Each side rail of a small warehouse vehicle is interrupted so that its drive wheel can come out sideways. Design the member that bridges the gap.

Datum: the rails' top face, midway between two posts; plus is rearward.
- The rails are 25.4 wide and 50.8 high. The front one ends at +30, the rear one starts at +210.
- The posts' facing sides are at -274.6 and +274.6, and both are welded to this member.
- The 150 mm wheel has its axle at +120, 88.7 below the datum, and rises up to 8.
- An 8 mm spring plate is welded to the inner face, just above the datum, from -42 to +38.
- A side cover takes one M5 screw in the outer face at -5.25, 25.4 above the datum. There is no access from inside.
- Another rail runs 96 above the datum.

Bending in the gap reaches 200 N m, bumps included. Dry indoor use. 200 a year.

The wheel leaves through the gap, so the bridge has to lie wholly above the rails. At full rise the tyre's top is still about 6 mm below it.

I use S235 tube of 25.4 x 50.8 x 2.1, standing upright and as wide as the rails, so the outer faces are flush for the cover. Its section modulus is about 3700 mm³, so 200 N m gives 54 MPa.

It is sawn square to 549.2 mm, which fills the space from post to post. It overlaps the front rail by 305 mm and the rear one by 65, enough length for welds along both.

The cover's screw goes into a flush blind rivet nut. Its hole is 7 mm, countersunk to 8, through the outer wall only. It sits at mid-height, where bending stress is nil, and 35 mm ahead of the gap. The tube is powder coated with the welded frame.

The part in CadQuery (millimetres):

```python
"""Arch rail. Lies on the front and the rear rail, from post to post.

The origin is at the tube's centre, 25.4 above the brief's datum; y runs rearward, and the outer face looks along +x.
"""

import cadquery as cq

TUBE, TUBE_H, WALL, TUBE_R = 25.4, 50.8, 2.1, 3  # welded steel tube
RIVET_HOLE = 7
RIVET_HEAD = 8
LENGTH = 1270
CABINET_L = 425
DECK_Y = 850
FRAME_INSET = 9  # the frame ends this far ahead of the body's tail
FRAME_Y1 = LENGTH - FRAME_INSET
SIDE_Y0, SIDE_Y1 = CABINET_L + 2, FRAME_Y1 + 1.5
SIDE_Y = (SIDE_Y0 + SIDE_Y1) / 2
JACK_SPAN = 600
ARCH_L = JACK_SPAN - TUBE_H


def rounded_bar(width, height, radius):
    return cq.Workplane("XY").box(width, ARCH_L, height).edges("|Y").fillet(radius)


rail = rounded_bar(TUBE, TUBE_H, TUBE_R).cut(
    rounded_bar(TUBE - 2 * WALL, TUBE_H - 2 * WALL, TUBE_R - WALL)
)

# Through the near wall of the tube
rail = (
    rail.copyWorkplane(cq.Workplane("YZ", origin=(TUBE / 2, 0, 0)))
    .pushPoints([(SIDE_Y - DECK_Y, 0)])
    .cskHole(RIVET_HOLE, RIVET_HEAD, 90, depth=TUBE / 2)
)

result = rail
```
